This piece ties our welding robot to a shop's concrete floor. Datum: the robot's turning axis, x forward.

The cast foot above it measures 396 mm in x and 424 mm in y. Four M16 bolts come down through the foot on a 300 mm square, and stand out 19.5 mm below it. At the rear the base's box, 208 mm wide, rests at the same level and reaches x = −290.

The floor anchors are M20, and a fitter must tighten them from above with the robot in place. The drives can tilt the robot with 1,700 N·m in any direction and twist it with 945 N·m. The floor may be damp, and spatter falls on it. We need 300 a year.

The bolts settle the thickness: 20 mm of S235 gives their full 19.5 mm a thread, and they stop short of the concrete. So the piece is one flat plate, laser-cut, with four M16 threads tapped through afterwards.

It is 580 × 530 mm. The length brings its rear edge level with the base's box at x = −290. The anchors go through 22 mm holes at x = ±250 and y = ±225. That is 52 mm and 13 mm outside the foot's edges, and clear of the box, so a socket reaches them.

Tilt over a corner is the worst case. Across the anchors' diagonal, 1,700 N·m pulls one anchor with 1,700 / 0.673 = 2.5 kN. One M16 takes 1,700 / 0.424 = 4.0 kN. Both are small for their size.

The corners have 6 mm radii and the top edges a 0.4 mm chamfer, since hands meet them. Paint keeps off the damp.

CAD program (CadQuery, mm):

```python
"""Floor plate."""

import cadquery as cq


def grid(xs, ys):
    return [(x, y) for x in xs for y in ys]


FLOOR_PLATE = 20
EDGE = 0.4
FLOOR_TAP, FLOOR_TAPS = 16, grid((-150, 150), (-150, 150))
FLOOR_SIZE, FLOOR_ANCHOR, FLOOR_ANCHORS = (580, 530), 22, grid((-250, 250), (-225, 225))

long, wide = FLOOR_SIZE
plate = (
    cq.Workplane("XY")
    .box(long, wide, FLOOR_PLATE, centered=(True, True, False))
    .edges("|Z")
    .fillet(6)
    .faces(">Z")
    .workplane(origin=(0, 0, FLOOR_PLATE))
    .pushPoints(FLOOR_ANCHORS)
    .hole(FLOOR_ANCHOR)
    .faces(">Z")
    .edges()
    .chamfer(EDGE)
)

# Threads are plain, at the major diameter.
result = (
    plate.faces(">Z")
    .workplane(origin=(0, 0, FLOOR_PLATE))
    .pushPoints(FLOOR_TAPS)
    .hole(FLOOR_TAP)
)
```
